This piece forms the roof and side walls of a two-port transceiver cage; 200,000 a year, indoors. In mm, from centre plane (x), mouth (y) and board (z): ports are 14.0 wide about x ±7.125 under a ceiling at z 9.45, and the rear wall's inner face is at y 48.45; plated board holes lie under the walls, left at y 11.5, 21.5, 31.5 (1.05) and 39, 44 (0.95), right at 16.5, 26.5, 36.5, 46.5 (1.05). It holds floor flanges by windows at y 10.5 and 23.5, z 1.95, and a rear cover by windows at y 45.9, z 4.4; takes a 0.25 centre wall with 2.0 tenons at y 2.7, 26.5, 41 and a tab pair at y 12; passes sink pads 7.8 wide, y 15.15 to 42.65; anchors two 2.9 wide clip hooks a port, 4.0 either side of its middle at y 9.6, pulling about 3 N together; and pushes modules, rear at y 47.5, forward by 0.6.

The hooks decide the material. Each needs a raised strap in the roof, 4.4 mm long and 0.65 mm high, which stretches the sheet by 12%. Nickel silver 0.25 mm thick takes that and still springs enough for small arms. A progressive die pierces, forms and folds it.

The straps have 45° ends and leave 0.1 mm beside each hook. There is a slot in front of each. The pad windows are 8.1 mm wide, 0.15 mm clear on each side.

Nine press-fit pins stand on the lower edges, each with an eye 0.2 mm wider than its hole. Lances in the walls catch the windows of floor and cover, and a tab at the rear of each wall locates the cover.

At the rear of each wall a leg is slit free from y 44.1 and carries an arm into the port. The slits end round. The leg leans 0.35 mm inward and comes back towards its wall as the module presses the arm.

The model, in FreeCAD:

```python
"""Shell."""

import FreeCAD as App
import Part
from FreeCAD import Vector
from math import cos, radians, sin, tan

T, R = 0.25, 0.25  # thickness, inside radius of a bend
BEND, RELIEF = T + R, 0.3
PLAY, SLACK = 0.05, 0.1  # beside the face of a sheet, beside a cut edge
PORT_W, PORT_H, LENGTH = 14.0, 8.95, 48.7  # SFP cage, SFF-8432
PITCH = PORT_W + T
PORTS = (-PITCH / 2, PITCH / 2)
FLOOR = 0.5  # upper face of the floor
CEILING = FLOOR + PORT_H
ROOF = CEILING + T
WALL_END = LENGTH - BEND
WINDOW_W, WINDOW_END = 8.1, 42.8  # for the pad of a heat sink
WINDOW_START = 14.8
SLOT_X, SLOT_Y, SLOT_W, SLOT_L = 4.8, 8.15, 3.4, 1.1  # room for the heel of a clip's hook
BRIDGE_X, BRIDGE_Y, BRIDGE_L, BRIDGE_W, BRIDGE_H = 4.0, 9.6, 4.4, 0.7, 0.65  # straps that hold the hooks and stop the sink's nose
BRIDGES = [(x + s * BRIDGE_X, BRIDGE_Y) for x in PORTS for s in (-1, 1)]
TENONS, TENON_L = (2.7, 26.5, 41.0), 2.0  # the divider's, in the roof; the first is in the floor too
FOLD_W = 0.8
FOLD_PITCH = 1.3
FOLD_SLOT = 0.5
ROOF_FOLDS = (12.0,)  # this pair holds the roof down against the clips' hooks
KICK_ROOT = 44.1
SIDE_KICK = (6.0, 8.85)
KICK_LEAN = 0.35  # the leg leans into the port, and lies in its wall under load
KICK_ARM = [(1.2, 102), (3.2, 109)]  # lengths and angles; no steeper than it springs back from
LARGE_HOLE, SMALL_HOLE, EYE_OVER, NECK_UNDER = 1.05, 0.95, 0.2, 0.15
PIN_L, TIP_W, EYE_WALL, EYE_L, EYE_Z = 2.55, 0.45, 0.325, 1.3, -1.2
SHOULDER_W = 1.7
RIGHT_PINS = dict.fromkeys((16.5, 26.5, 36.5, 46.5), LARGE_HOLE)  # the divider's too
LEFT_PINS = dict.fromkeys((11.5, 21.5, 31.5), LARGE_HOLE) | dict.fromkeys((39.0, 44.0), SMALL_HOLE)
WALLS = {-1: LEFT_PINS, 1: RIGHT_PINS}
FLOOR_R = 2 * T  # spring bronze bends no tighter
FLOOR_L = 30.0
FLANGE_START = 7.0
CATCHES = (10.5, 23.5)
CATCH_Z = 1.95
CATCH_W = 1.7
LOCK_Y = 45.9
LOCK_Z = 4.4
TAB_H = 2.0
XY = App.Rotation()
XZ = App.Rotation(Vector(1, 0, 0), 90)
YZ = App.Rotation(Vector(1, 1, 1), 120)
SHELL_LANCES = [
    (
        App.Placement(
            Vector(s * PITCH, y, CATCH_Z + PLAY),
            App.Rotation(Vector(0, s, 0), Vector(0, 0, 1), Vector(s, 0, 0)),
        ),
        CATCH_W - 2 * SLACK, 0.85, 20,
    )
    for s in WALLS for y in CATCHES
]
SHELL_LANCES += [
    (
        App.Placement(
            Vector(s * PITCH, LOCK_Y, LOCK_Z),
            App.Rotation(Vector(0, 0, s), Vector(0, -1, 0), Vector(s, 0, 0)),
        ),
        1.8, 1.15, 15,
    )
    for s in WALLS
]


def polar(start, length, angle):
    return start[0] + length * cos(radians(angle)), start[1] + length * sin(radians(angle))


def section(place, start, *path):
    """A face bounded by lines to (x, y) and arcs through (xm, ym) to (x, y), given as (xm, ym, x, y)."""
    edges = []
    a = place.multVec(Vector(*start))
    for *via, x, y in path + (start,):
        b = place.multVec(Vector(x, y))
        if via:
            edges.append(Part.Arc(a, place.multVec(Vector(*via)), b).toShape())
        else:
            edges.append(Part.makeLine(a, b))
        a = b
    return Part.Face(Part.Wire(edges))


def along(shape, axis):
    """The edges of a shape that run along an axis."""
    return [e for e in shape.Edges if abs(e.tangentAt(e.FirstParameter).dot(axis)) > 1 - 1e-6]


def round_foot(plate):
    """Rounds the lowest corners of an upright plate."""
    edges = along(plate, Vector(1, 0, 0))
    low = min(e.CenterOfMass.z for e in edges)
    return plate.makeFillet(0.15, [e for e in edges if e.CenterOfMass.z < low + 1e-6])


def bent(place, *line, t=T, r=R):
    """The section of bent sheet about its middle line."""
    points = [Vector(*p) for p in line]
    outline = []
    for path in (points, points[::-1]):  # up one face of the sheet, back along the other
        ways = [(b - a).normalize() for a, b in zip(path, path[1:])]
        sides = [Vector(-way.y, way.x) * (t / 2) for way in ways]
        start, end = path[0] + sides[0], path[-1] + sides[-1]
        outline.append((start.x, start.y))
        for i, corner in enumerate(path[1:-1]):
            half = ways[i].getAngle(ways[i + 1]) / 2
            setback = (r + t / 2) * tan(half)
            p = corner - ways[i] * setback + sides[i]
            q = corner + ways[i + 1] * setback + sides[i + 1]
            inward = (ways[i + 1] - ways[i]).normalize()
            centre = corner + inward * ((r + t / 2) / cos(half))
            m = centre - inward * (p - centre).Length
            outline += [(p.x, p.y), (m.x, m.y, q.x, q.y)]
        outline.append((end.x, end.y))
    return section(place, *outline)


def wall(side, eyes):
    """A side wall, with the shoulders of its pins and their reliefs."""
    half = SHOULDER_W / 2
    notch = FLOOR + FLOOR_R  # clears the floor's bend
    outline = [
        (0, knee),
        (0, FLOOR),
        (FLANGE_START - RELIEF, FLOOR),
        (FLANGE_START - RELIEF, notch),
    ]
    for u in [u for u in eyes if u < FLOOR_L]:
        outline += [(u - half, notch), (u - half, 0), (u + half, 0), (u + half, notch)]
    outline += [(FLOOR_L + PLAY, notch), (FLOOR_L + PLAY, FLOOR)]
    for u in [u for u in eyes if u > FLOOR_L]:
        outline += [
            (u - half - RELIEF, FLOOR),
            (u - half - RELIEF / 2, FLOOR + RELIEF / 2, u - half, FLOOR),
            (u - half, 0),
            (u + half, 0),
            (u + half, FLOOR),
            (u + half + RELIEF / 2, FLOOR + RELIEF / 2, u + half + RELIEF, FLOOR),
        ]
    outline += [
        (WALL_END, FLOOR),
        (WALL_END, LOCK_Z - TAB_H / 2),  # locates the rear cover
        (LENGTH, LOCK_Z - TAB_H / 2),
        (LENGTH, LOCK_Z + TAB_H / 2),
        (WALL_END, LOCK_Z + TAB_H / 2),
        (WALL_END, knee),
    ]
    place = App.Placement(Vector(side * PITCH - T / 2, 0, 0), YZ)
    return round_foot(section(place, *outline).extrude(Vector(T, 0, 0)))


def oval(centre, half_w, half_l):
    """An upright elliptic plate, built out both ways from its middle plane."""
    ellipse = Part.Ellipse(centre + Vector(0, 0, half_l), centre + Vector(0, half_w, 0), centre)
    half = Part.Face(Part.Wire(ellipse.toShape())).extrude(Vector(T / 2, 0, 0))
    return half.fuse(half.translated(Vector(-T / 2, 0, 0)))


def pin(x, u, hole):
    """A press-fit pin for a hole, on the lower edge of the wall at x."""
    neck, width = hole - NECK_UNDER, hole + EYE_OVER
    top, tip = FLOOR - EYE_Z, -PIN_L - EYE_Z
    eye = Vector(x, u, EYE_Z)
    stem = section(
        App.Placement(eye - Vector(T / 2, 0, 0), YZ),
        (-neck / 2, top), (-neck / 2, 0), (-TIP_W / 2, 0), (-TIP_W / 2, tip),
        (TIP_W / 2, tip), (TIP_W / 2, 0), (neck / 2, 0), (neck / 2, top),
    ).extrude(Vector(T, 0, 0))
    return (
        round_foot(stem)
        .fuse(oval(eye, width / 2, EYE_L / 2 + EYE_WALL))
        .cut(oval(eye, width / 2 - EYE_WALL, EYE_L / 2))
    )


def lance(body, place, w, l, rise):
    """Shears a tab on three sides and bends it out of the wall."""
    tip = polar((-l / 2, 0), l, rise)
    edge = place * App.Placement(Vector(-w / 2, 0, 0), YZ)
    across = place.Rotation.multVec(Vector(w, 0, 0))
    room = section(edge, (-l / 2, -T / 2), (l / 2, -T / 2), (l / 2, T / 2), (-l / 2, T / 2)).extrude(across)
    tab = section(
        edge,
        (-l / 2, -T / 2), polar(tip, T / 2, rise - 90), polar(tip, T / 2, rise + 90), (-l / 2, T / 2),
    ).extrude(across)
    return body.cut(room).fuse(tab)


def kick_room(x, low, high):
    """The room of a kick-out spring and its round-ended slits in the wall at x."""
    return section(
        App.Placement(Vector(x - T, 0, 0), YZ),
        (LENGTH, low - RELIEF),
        (KICK_ROOT, low - RELIEF),
        (KICK_ROOT - RELIEF / 2, low - RELIEF / 2, KICK_ROOT, low),
        (KICK_ROOT, high),
        (KICK_ROOT - RELIEF / 2, high + RELIEF / 2, KICK_ROOT, high + RELIEF),
        (LENGTH, high + RELIEF),
    ).extrude(Vector(2 * T, 0, 0))


def kick_spring(x, way, low, high):
    """An arm at the rear of the wall at x, bent into the port."""
    line = [(x, KICK_ROOT), (x, KICK_ROOT + RELIEF), (x + way * KICK_LEAN, WALL_END + T / 2)]
    for length, angle in KICK_ARM:
        line.append(polar(line[-1], length, 90 - way * angle))
    return bent(App.Placement(Vector(0, 0, low), XY), *line).extrude(Vector(0, 0, high - low))


def opening(x, y, w, l, r=0):
    """The room of a rectangular opening in the roof, with corners of radius r."""
    box = Part.makeBox(w, l, T, Vector(x - w / 2, y - l / 2, CEILING))
    return box.makeFillet(r, along(box, Vector(0, 0, 1))) if r else box


z, knee = ROOF - T / 2, SIDE_KICK[1] + RELIEF

# roof
shell = bent(
    App.Placement(Vector(0, 0, 0), XZ), (-PITCH, knee), (-PITCH, z), (PITCH, z), (PITCH, knee)
).extrude(Vector(0, WALL_END, 0))

windows = [
    opening(x, (WINDOW_START + WINDOW_END) / 2, WINDOW_W, WINDOW_END - WINDOW_START, 0.3) for x in PORTS
]
heel_slots = [opening(x + s * SLOT_X, SLOT_Y, SLOT_W, SLOT_L, 0.4) for x in PORTS for s in (-1, 1)]
shell = shell.cut(windows).cut(heel_slots)

# the slots that the divider passes
fold_l = FOLD_PITCH + FOLD_W
tenon_slots = [opening(0, y, T + 2 * PLAY, TENON_L + 2 * SLACK) for y in TENONS]
fold_slots = [opening(0, y, FOLD_SLOT, fold_l) for y in ROOF_FOLDS]
fold_reliefs = [
    Part.makeCylinder(RELIEF, T, Vector(0, y + s * fold_l / 2, CEILING)) for y in ROOF_FOLDS for s in (-1, 1)
]
shell = shell.cut(tenon_slots).cut(fold_slots).cut(fold_reliefs)

shell = shell.cut([opening(x, y, BRIDGE_L, BRIDGE_W) for x, y in BRIDGES])
foot, crest = BRIDGE_L / 2, BRIDGE_L / 2 - BRIDGE_H
for x, y in BRIDGES:
    strap = section(
        App.Placement(Vector(x, y - BRIDGE_W / 2, CEILING), XZ),
        (foot, 0), (foot + T, 0), (crest, BRIDGE_H + T), (-crest, BRIDGE_H + T),
        (-foot - T, 0), (-foot, 0), (-crest, BRIDGE_H), (crest, BRIDGE_H),
    ).extrude(Vector(0, BRIDGE_W, 0))
    shell = shell.fuse(strap)

for side, eyes in WALLS.items():
    shell = shell.fuse(wall(side, eyes)).removeSplitter().cut(kick_room(side * PITCH, *SIDE_KICK))
    for u, hole in eyes.items():
        shell = shell.fuse(pin(side * PITCH, u, hole))
    shell = shell.fuse(kick_spring(side * PITCH, -side, *SIDE_KICK))

for tab in SHELL_LANCES:
    shell = lance(shell, *tab)

result = shell.removeSplitter()
Part.show(result)
```
